Design the upper half of an open ball, at most 175 mm across, that guards an indoor soccer quadcopter down to −10 °C; it meets the lower half at z = 0. Half the thickness of a 3 mm nylon frame, which shrinks differently, lies in its rim: 5.4 mm arm ends at radius 72.4 on the diagonals, 4.4 mm ends at (±15.4, 71.4) with 0.6 mm more behind for a gate mark, 4.4 mm ends at (±8.6, −72.5) with 1.8 mm pins 1.4 mm proud, and 2 mm spokes from (±50.5, 0) to (±71.8, ±23.5). Screws come from above: 2 mm at the arms, 1.6 mm at the tail ends, (0, −73) and (±73, 0). An upright lamp board, 10.8 × 27 × 1 mm, stands half in this part with its rear face at y = 71.3 and a lamp at z = 8; a round buzzer, 9 mm across and 5.5 mm deep, sits on its front face, centred at z = 1, and needs the housing open there. A thumb presses the crown with 30 N, a finger the lamp housing's tip with 20 N; 5,000 a year.

The ball has to flex and spring back in the cold, so I mould it in an impact polypropylene copolymer. Everything draws along the pole, and the ribs taper for it.

The frame's spokes set the size. Their pockets reach a radius of 76.9 mm, so a rim of 78 mm leaves 1.1 mm outside them. The rim is 3 mm high. Ribs 1.7 mm wide and 2.9 mm deep rise from it, with blends at their roots.

Two by two bars, 1.9 × 3.3 mm, close the crown and share the thumb's load; their strength is to be tested. They lie 5 mm below the flat pole, so the ball stands on its ribs when it is upside down.

The frame's ends get 0.35 mm of play all round, and the nose pins sit in radial slots, because the two plastics shrink differently. Lugs with 2.2 and 1.8 mm holes clear the screws. The lamp board's case is part of the rim: a slot holds the board, and a groove running out through the back is the lamp's window.

The model, in FreeCAD:

```python
"""Upper cage."""

import math
import FreeCAD as App
import Part
from FreeCAD import Vector

ORIGIN, ACROSS, UP = Vector(0, 0, 0), Vector(1, 0, 0), Vector(0, 0, 1)
DIAGONALS = (225, 315, 45, 135)
DRAFT, PIN_DRAFT = 1, 0.6
SHUT_OFF = 3.2  # edges along which the halves of a mould shut on each other lean so far
BALL_R = 78
RIB_OUT_R, RIB_IN_R = 77.7, 74.8
POLE = 69  # the flat crown, and the foot
CROWN_T, CROWN_BLEND = 3, 18
RIM_H, RIM_EDGE = 3, 1.2
RIB_W, RIB_EDGE, RIB_DRAFT, RIB_BLEND = 1.7, 0.55, 0.75, 1.6
ROOT_R = 1.3  # where a rib meets the rim, and where the crown's bars cross
ARCH = (13, 24.6)  # rib centre lines in plan: across a lobe, and out along it
ARCH_R = 12
KNOT = (26.2, 46.2)
APEX = 42.6
BRACE_Y = 48.8
INNER_LEAN, OUTER_LEAN = 10, 12.5
KEEL_LAND, KEEL_DROP, KEEL_LEAN = 0.55, 0.3, 25  # the outer ribs end inside in a square land
GRID = 10  # the crown's bars lie this far to each side of the pole
GRID_W, GRID_H, GRID_TOP, GRID_KINK, GRID_BEND = 1.9, 3.3, 64, 17, 4
ARM_LUG_R, ARM_LUG_D = 72.4, 6.2
LUG_R, LUG_D = 73, 5
NOSE_X, TAIL_X = 8.6, 15.4
BOSS_H, ARM_BOSS_H = 5, 7.2  # the lower half's screw bosses
ARM_SCREW_D = 2
RIM_SCREW_D = 1.6
CLEAR, PILOT = 0.2, 0.8  # a screw's clearance; a pilot hole's share of its screw
SEAT_PLAY, SHRINK_PLAY = 0.35, 0.6  # round the frame's tips in the rims, and along their radial slots: frame and cage shrink differently
GATE_ROOM = 0.6  # more behind the tail fork's tips, for what is left of the frame's gate
FRAME_T = 3
EYE_D = 5.4
SPOKE_W = 2
SIDE_FORK, SIDE_TIP = 50.5, (71.8, 23.5)
FORK_EYE_D = 4.4
PIN_D = 1.8
CASE_W, CASE_H, CASE_R = 14, 30, 0.9
CASE_FRONT, CASE_BACK, CASE_FOOT = 68.9, 73.6, (77.3, 2)  # its back leans from the rim to the tip, inside the ribs
SHELF_Y = 71.5  # the rim is wider from the case to the two screws beside it
TAIL_BOARD = (10.8, 27, 1)
TAIL_BOARD_Y = 71.3
BOARD_PLAY = 0.05
LEDGE, LAMP_ROOM, LAMP_Z, LAMP_WINDOW = 0.8, (3.3, 1.1), 8, 4  # the lamps' room: its depth at the rim and at the tip


def polar(radius, angle):
    return radius * math.cos(math.radians(angle)), radius * math.sin(math.radians(angle))


def tan(angle):
    return math.tan(math.radians(angle))


def on_circle(radius, x):
    return math.sqrt(radius**2 - x**2)


def both_sides(points):
    return [(side * x, y) for x, y in points for side in (1, -1)]


def all_round(shape):
    """A copy of the shape in each quarter."""
    return [shape.rotated(ORIGIN, UP, a) for a in (0, 90, 180, 270)]


def left_of(v):
    return Vector(-v.y, v.x, 0)


ARM_LUGS = [polar(ARM_LUG_R, a) for a in DIAGONALS]
NOSE_LUGS = both_sides([(NOSE_X, -on_circle(LUG_R, NOSE_X))])
TAIL_LUGS = both_sides([(TAIL_X, on_circle(LUG_R, TAIL_X))])
RIM_LUGS = [(0, -LUG_R), (LUG_R, 0), (-LUG_R, 0)]


def rounded_outline(corners):
    """A closed outline through corners (x, y, radius)."""
    points = [Vector(x, y, 0) for x, y, radius in corners]
    bends = []
    for last, p, following, corner in zip(points[-1:] + points, points, points[1:] + points[:1], corners):
        radius = corner[2]
        if radius:
            back, on = (last - p).normalize(), (following - p).normalize()
            half = back.getAngle(on) / 2
            reach = radius / math.tan(half)
            middle = (back + on).normalize() * (radius / math.sin(half) - radius)
            bends.append((p + back * reach, p + middle, p + on * reach))
        else:
            bends.append((p,))
    edges = []
    for last, bend in zip(bends[-1:] + bends, bends):
        edges.append(Part.LineSegment(last[-1], bend[0]).toShape())
        if len(bend) == 3:
            edges.append(Part.Arc(*bend).toShape())
    return Part.Wire(edges)


def upright(outline):
    """The face within an outline, turned up into the XZ plane."""
    return Part.Face(outline).rotated(ORIGIN, ACROSS, 90)


def strut(a, b, width):
    """A round-ended bar in plan."""
    a, b = Vector(*a), Vector(*b)
    along = (b - a).normalize() * (width / 2)
    side = left_of(along)
    sides = [
        Part.LineSegment(a - side, b - side),
        Part.Arc(b - side, b + along, b + side),
        Part.LineSegment(b + side, a + side),
        Part.Arc(a + side, a - along, a - side),
    ]
    return Part.Face(Part.Wire([s.toShape() for s in sides]))


def radial_slots(places, width):
    """Slots that point at the pole: they centre the frame in the cage, whichever shrinks more."""
    slots = []
    for x, y in places:
        radius, angle = math.hypot(x, y), math.degrees(math.atan2(y, x))
        slots.append(strut(polar(radius - SHRINK_PLAY / 2, angle), polar(radius + SHRINK_PLAY / 2, angle), width))
    return slots


def dome(radius, top, blend):
    """A half ball with a flat crown."""
    z = top - blend
    x = on_circle(radius - blend, z)
    angle = math.degrees(math.atan2(z, x))

    def on_ball(a):
        px, pz = polar(radius, a)
        return Vector(px, 0, pz)

    bx, bz = polar(blend, (angle + 90) / 2)
    foot, touch, crown, pole = Vector(radius, 0, 0), on_ball(angle), Vector(x, 0, top), Vector(0, 0, top)
    half = [
        Part.LineSegment(ORIGIN, foot),
        Part.Arc(foot, on_ball(angle / 2), touch),
        Part.Arc(touch, Vector(x + bx, 0, z + bz), crown),
        Part.LineSegment(crown, pole),
        Part.LineSegment(pole, ORIGIN),
    ]
    return Part.Face(Part.Wire([s.toShape() for s in half])).revolve(ORIGIN, UP, 360)


def rib_keel():
    """The ridge along the inside of an outer rib, whose flank would else meet the ball's inside in a knife edge."""
    across = Vector(*polar(1, OUTER_LEAN))
    flank = across.dot(Vector(APEX, APEX, 0)) + RIB_W / 2
    crest, radius, depth = flank - KEEL_LAND, on_circle(RIB_IN_R, flank) - KEEL_DROP, RIB_OUT_R - RIB_IN_R
    a = Vector(crest, radius, 0)
    b = Vector(crest + depth, radius, 0)
    c = Vector(crest - depth * tan(KEEL_LEAN), radius + depth, 0)
    keel = Part.Face(Part.makePolygon([a, b, c, a])).revolve(ORIGIN, ACROSS, 90).rotated(ORIGIN, UP, OUTER_LEAN)
    beside_apex = Part.makeBox(400, 200, 400, Vector(-200, 0, -200)).rotated(ORIGIN, UP, 45)
    keel = keel.common(beside_apex)
    return keel.fuse(keel.mirror(ORIGIN, Vector(1, -1, 0)))


def cage_room():
    room = dome(RIB_IN_R, POLE - CROWN_T, CROWN_BLEND - CROWN_T)
    for keel in all_round(rib_keel()):
        room = room.cut(keel)
    return room


def window(corners):
    """One drafted opening between ribs; corners (x, y, radius) run anticlockwise on the ribs' centre lines."""
    top = POLE + 1

    def half_rib(x, y):
        height = min(POLE, math.sqrt(max(RIB_OUT_R**2 - x * x - y * y, 0)))
        return RIB_W / 2 - (top - height) * tan(RIB_DRAFT)

    flanks = []
    for a, b in zip(corners, corners[1:] + corners[:1]):
        inward = left_of((Vector(*b[:2]) - Vector(*a[:2])).normalize())
        start, end = (Vector(*c[:2]) + inward * half_rib(*c[:2]) for c in (a, b))
        flanks.append((start, (end - start).normalize()))

    def outline(shrink):
        inset = []
        for (p, u), (q, v), corner in zip(flanks[-1:] + flanks, flanks, corners):
            p, q = p + left_of(u) * shrink, q + left_of(v) * shrink
            turn = u.cross(v).z
            point = p + u * ((q - p).cross(v).z / turn)
            radius = corner[2] - math.copysign(shrink, turn) if corner[2] else 0
            inset.append((point.x, point.y, radius))
        return rounded_outline(inset)

    bottom = outline((top + 1) * tan(RIB_DRAFT)).translated(Vector(0, 0, -1))
    return Part.makeLoft([bottom, outline(0).translated(Vector(0, 0, top))], True, True)


def cage_windows():
    """The crown's opening, and the openings of one quarter."""
    beyond = BALL_R + 4
    inner_foot = (KNOT[0] - (beyond - KNOT[1]) * tan(INNER_LEAN), beyond, 0)
    outer_foot = (APEX - (beyond - APEX) * tan(OUTER_LEAN), beyond, 0)
    brace = (APEX - (BRACE_Y - APEX) * tan(OUTER_LEAN), BRACE_Y, RIB_BLEND)

    def left(c):
        return -c[0], c[1], c[2]

    def across(c):
        return c[1], c[0], c[2]

    def turned(c, a):
        p = App.Rotation(UP, a).multVec(Vector(*c[:2]))
        return p.x, p.y, c[2]

    lobe = [(*ARCH, ARCH_R - RIB_W / 2), (*KNOT, 4 * RIB_BLEND), inner_foot]
    strip = [(*KNOT, RIB_BLEND), brace, outer_foot, inner_foot]
    quarter = [lobe + [left(c) for c in lobe[::-1]], strip, [left(c) for c in strip[::-1]],
               [(APEX, APEX, RIB_BLEND), across(outer_foot), outer_foot]]
    eighth = [brace, (*KNOT, RIB_BLEND), (*ARCH, ARCH_R + RIB_W / 2)]
    star = [across(c) for c in eighth[::-1]] + [(APEX, APEX, RIB_BLEND)] + eighth
    return window([turned(c, a) for a in (0, 90, 180, 270) for c in star]), [window(w) for w in quarter]


def rib_root(start, lean):
    """The blends between the rim and both flanks of the rib that runs out from start."""
    half, toe = RIB_W / 2 + 0.05, RIM_H - 0.05
    flank = [(half + ROOT_R + 0.1, RIM_H / 2, 0), (half + ROOT_R + 0.1, toe, 0), (half, toe, ROOT_R), (half, toe + ROOT_R + 0.1, 0)]
    root = upright(rounded_outline(flank + [(-x, z, r) for x, z, r in flank[::-1]])).extrude(Vector(0, BALL_R / 2, 0))
    root = root.rotated(ORIGIN, UP, lean).translated(Vector(*start))
    return root.common(Part.makeCylinder(RIB_OUT_R - RIB_EDGE - 0.1, BALL_R / 2))


def grid_side(drop):
    """The top of a crown bar from the side, or its underside if it drops by the bar's depth."""
    end, top = ARCH[1] + 0.2, POLE - 0.3
    half = [(GRID_KINK + drop / 3, GRID_TOP - drop, GRID_BEND + drop), (end - 1.4 + drop / 3, top - drop, 0), (end, top - drop, 0)]
    return [(-y, z, r) for y, z, r in half[::-1]] + half


def middle_normal(face):
    u1, u2, v1, v2 = face.ParameterRange
    return face.normalAt((u1 + u2) / 2, (v1 + v2) / 2)


def cage_shell():
    """What both halves share: ribs, rim and crown grid."""
    crown, quarter = cage_windows()
    bar = upright(rounded_outline(grid_side(GRID_H) + grid_side(0)[::-1]))
    bar = bar.translated(Vector(0, -GRID_W / 2, 0)).extrude(Vector(0, GRID_W, 0))
    backs = [f for f in bar.Faces if middle_normal(f).z > 0.5]
    bar = bar.makeChamfer(RIB_EDGE / 2, [e for f in backs for e in f.Edges if abs(e.CenterOfMass.y) > GRID_W / 4])
    bar = bar.rotated(ORIGIN, UP, 90).translated(Vector(GRID, 0, 0))
    roots = [rib_root(KNOT, INNER_LEAN), rib_root((APEX, APEX), OUTER_LEAN)]
    roots += [root.mirror(ORIGIN, ACROSS) for root in roots]

    shell = dome(RIB_OUT_R, POLE, CROWN_BLEND).cut(crown)
    for opening in quarter:
        for w in all_round(opening):
            shell = shell.cut(w)
    skin = [f for f in shell.Faces if f.BoundBox.ZMin > POLE - 0.1 or isinstance(f.Surface, (Part.Sphere, Part.Toroid))]
    edges = [e for f in skin for e in f.Edges]
    rims = [e for e in edges if e.CenterOfMass.z > 1 and sum(e.isSame(other) for other in edges) == 1]
    shell = shell.makeFillet(RIB_EDGE, rims)

    rim = upright(rounded_outline([(0, 0, 0), (BALL_R, 0, 0), (BALL_R - RIM_H * tan(DRAFT), RIM_H, RIM_EDGE), (0, RIM_H, 0)]))
    shell = shell.fuse(rim.revolve(ORIGIN, UP, 360))
    shell = shell.fuse([r for root in roots for r in all_round(root)])
    shell = shell.cut(cage_room())
    shell = shell.fuse(all_round(bar))

    # the blends where the bars cross
    side = GRID_W + 2 * ROOT_R
    low = GRID_TOP - GRID_H
    blend = Part.makeBox(side, side, GRID_H, Vector(GRID - side / 2, GRID - side / 2, low))
    for x, y in both_sides([(side / 2, side / 2), (side / 2, -side / 2)]):
        blend = blend.cut(Part.makeCylinder(ROOT_R + 0.05, GRID_H, Vector(GRID + x, GRID + y, low)))
    return shell.fuse(all_round(blend)).removeSplitter()


def frame_seats():
    """The pockets in each rim that take the frame's tips."""
    seats = []
    for a in DIAGONALS:
        seats.append(strut(polar(ARM_LUG_R - EYE_D, a), polar(ARM_LUG_R, a), EYE_D + 2 * SEAT_PLAY))
    for x, y in TAIL_LUGS:
        seats.append(strut((x, y), (x, y + GATE_ROOM), FORK_EYE_D + 2 * SEAT_PLAY))
    for x, y in both_sides([SIDE_TIP, (SIDE_TIP[0], -SIDE_TIP[1])]):
        seats.append(strut((math.copysign(SIDE_FORK, x), 0), (x, y), SPOKE_W + 2 * SEAT_PLAY))
    seats = [s.extrude(Vector(0, 0, FRAME_T / 2)) for s in seats]
    for x, y in NOSE_LUGS:
        seats.append(Part.makeCylinder(FORK_EYE_D / 2 + SEAT_PLAY, FRAME_T / 2, Vector(x, y, 0)))
    return seats[0].fuse(seats[1:])


def cage_lugs(lower):
    """Places, diameter, foot, top and hole of each kind of lug: the upper half clears the screws, the lower takes them."""
    top = BOSS_H if lower else RIM_H

    def hole(d):
        return round(d * PILOT, 1) if lower else d + CLEAR

    return [(ARM_LUGS, ARM_LUG_D, FRAME_T / 2, ARM_BOSS_H if lower else top, hole(ARM_SCREW_D)), (TAIL_LUGS, LUG_D, FRAME_T / 2, top, hole(RIM_SCREW_D)),
            (RIM_LUGS, LUG_D, 0, top, hole(RIM_SCREW_D)), (NOSE_LUGS, LUG_D, FRAME_T / 2, RIM_H, PIN_D + CLEAR)]


def tapered(*levels):
    """A straight loft through rectangles about x = 0: (height, width, front, back, corner radius)."""
    outlines = []
    for z, width, front, back, corner in levels:
        outline = rounded_outline([(width / 2, front, corner), (width / 2, back, corner), (-width / 2, back, corner), (-width / 2, front, corner)])
        outlines.append(outline.translated(Vector(0, 0, z)))
    return Part.makeLoft(outlines, True, True)


def tail_case():
    """One half of the tail unit's case, and the shelf that ties it to the screws."""
    (back, foot), top = CASE_FOOT, CASE_H / 2
    lean = (top - foot) * tan(DRAFT)
    case = tapered(*[(z, CASE_W, CASE_FRONT, back, CASE_R) for z in (0, foot)], (top, CASE_W - 2 * lean, CASE_FRONT + lean, CASE_BACK, CASE_R))
    tip = max(case.Faces, key=lambda f: f.CenterOfMass.z)
    case = case.makeFillet(CASE_R - 0.1, tip.Edges)
    shelf = Part.makeBox(2 * TAIL_X, RIB_IN_R + 0.1 - SHELF_Y, RIM_H, Vector(-TAIL_X, SHELF_Y, 0))
    return case.fuse(shelf).removeSplitter()


def tail_room():
    """What the case is hollowed by, from the equator: the board's slot, the open front, the lamps' room and a groove that runs out as their window."""
    width, length, thick = TAIL_BOARD
    end, lip, window = length / 2 + BOARD_PLAY, length / 2 - LEDGE, LAMP_Z + LAMP_WINDOW / 2
    front, back, middle = TAIL_BOARD_Y - thick - BOARD_PLAY, TAIL_BOARD_Y + BOARD_PLAY, TAIL_BOARD_Y - thick / 2
    clear, slope = width - 2 * LEDGE, end * tan(PIN_DRAFT)
    skin = CASE_FOOT[0] + (CASE_BACK - CASE_FOOT[0]) * (window - CASE_FOOT[1]) / (CASE_H / 2 - CASE_FOOT[1]) + CLEAR
    room = tapered((0, width + CLEAR + 2 * slope, front - slope, back + slope, 0), (end, width + CLEAR, front, back, 0))
    room = room.fuse(tapered((0, clear + 2 * CLEAR, CASE_FRONT - 4, middle, 0), (lip, clear + 2 * CLEAR - 2 * lip * tan(SHUT_OFF), CASE_FRONT - 4, middle, 0)))
    room = room.fuse(tapered((0, clear + 2 * slope, middle, back + LAMP_ROOM[0], 0), (lip, clear, middle, back + LAMP_ROOM[1], 0)))
    room = room.fuse(tapered((0, LAMP_WINDOW + 2 * window * tan(SHUT_OFF), middle, skin + window * tan(SHUT_OFF), 0), (window, LAMP_WINDOW, middle, skin, 0)))
    return room.removeSplitter()


lower = False

cage = cage_shell().fuse(tail_case()).cut(tail_room())
# the window's sill
cage = cage.cut(Part.makeBox(LAMP_WINDOW, LAMP_WINDOW, LAMP_WINDOW - CLEAR,
                             Vector(-LAMP_WINDOW / 2, CASE_BACK + 1 - LAMP_WINDOW / 2, LAMP_Z - LAMP_WINDOW / 2)))

for places, d, foot, top, hole in cage_lugs(lower):
    lugs = []
    for x, y in places:
        lugs.append(Part.makeCone(d / 2, d / 2 - (top - foot) * tan(DRAFT), top - foot, Vector(x, y, foot)))
        # a web as wide as the lug ties it into the rim
        radius, web = math.hypot(x, y), d - 2 * CLEAR
        tie = Part.makeBox(RIB_IN_R + 1 - radius, web, RIM_H - foot, Vector(radius, -web / 2, foot))
        lugs.append(tie.rotated(ORIGIN, UP, math.degrees(math.atan2(y, x))))
    cage = cage.fuse(lugs)
cage = cage.removeSplitter().cut(frame_seats())

for places, d, foot, top, hole in cage_lugs(lower):
    if places is NOSE_LUGS:  # they take the frame's pins
        holes = [slot.extrude(Vector(0, 0, top)) for slot in radial_slots(places, hole)]
    else:
        holes = [Part.makeCylinder(hole / 2, top, Vector(x, y, 0)) for x, y in places]
    cage = cage.cut(holes)

result = cage.removeSplitter()
Part.show(result)
```
